- Keeps a ball bearing down in its housing when the screw it carries is pushed upwards, by up to 1700 N at a motor stall.
- Datum: the housing's top face, z = 0, 36 mm across. The bearing's outer ring, 22 mm outside, is flush with it, and may be touched from 19 mm diameter outwards.
- Four M3 threads lie on a 28.5 mm circle at 45°, 135°, 225° and 315°.
- Two M4 set screws lie on the same circle at 0° and 180°, sunk 4 mm. A 2 mm hex key must reach them with this part fitted.
- The screw's head, 18 mm across, turns between z = 1 and z = 9. It is already in place when this part goes on from above.
- The tube round it has a 38.2 mm bore.
- Air, up to 125 °C; 300 a year.

A flat ring does the whole job, so it is laser-cut from stainless plate of a stock thickness and needs no machining.

The bore of 19 mm passes over the 18 mm head with 0.5 mm all round, and still covers 1.5 mm of the bearing's outer ring. The outside matches the housing at 36 mm.

All six holes are 3.4 mm. Four clear the M3 screws. The other two let the hex key through, yet are too small for an M4 set screw to back out.

Thickness follows from the stall. The ring is worst off at the two key holes, midway between screws. On each side of the line through them the bearing pushes with 850 N, centred 2 × 10.25 / π = 6.53 mm from that line, and two screws hold at 14.25 × sin 45° = 10.08 mm. Each key hole's section so bears 850 × 3.55 / 2 = 1510 N mm. At a hole, 5.1 mm of width is left. At 3 mm thickness that would give 197 MPa, against a yield for 304 of about 205 cold and 155 at 125 °C.

So a ring 3 mm thick would be 42 MPa over yield in a hot stall. This one is 4 mm thick, also a stock plate, which brings the stress down to 111 MPa.

CAD program (build123d, mm):

```python
"""Bearing retainer."""

from build123d import *

M3_CLEAR = 3.4
RETAINER_T = 4  # at 3 it would yield at the key holes in a hot stall
CAP_D = 36
CAP_MOUTH = 19
STOP_PCD = 28.5
ON_BASE = (Align.CENTER, Align.CENTER, Align.MIN)
CUT = Mode.SUBTRACT


def disc(d, z0, z1, mode=Mode.ADD):
    """A round step or bore on the axis of the piece being built."""
    with Locations((0, 0, z0)):
        Cylinder(d / 2, z1 - z0, align=ON_BASE, mode=mode)


def circle_of(pcd, count, start=0):
    return PolarLocations(pcd / 2, count, start)


with BuildPart() as p:
    disc(CAP_D, 0, RETAINER_T)
    disc(CAP_MOUTH, 0, RETAINER_T, CUT)
    with Locations(*circle_of(STOP_PCD, 2), *circle_of(STOP_PCD, 4, 45)):
        disc(M3_CLEAR, 0, RETAINER_T, CUT)

result = p.part
```
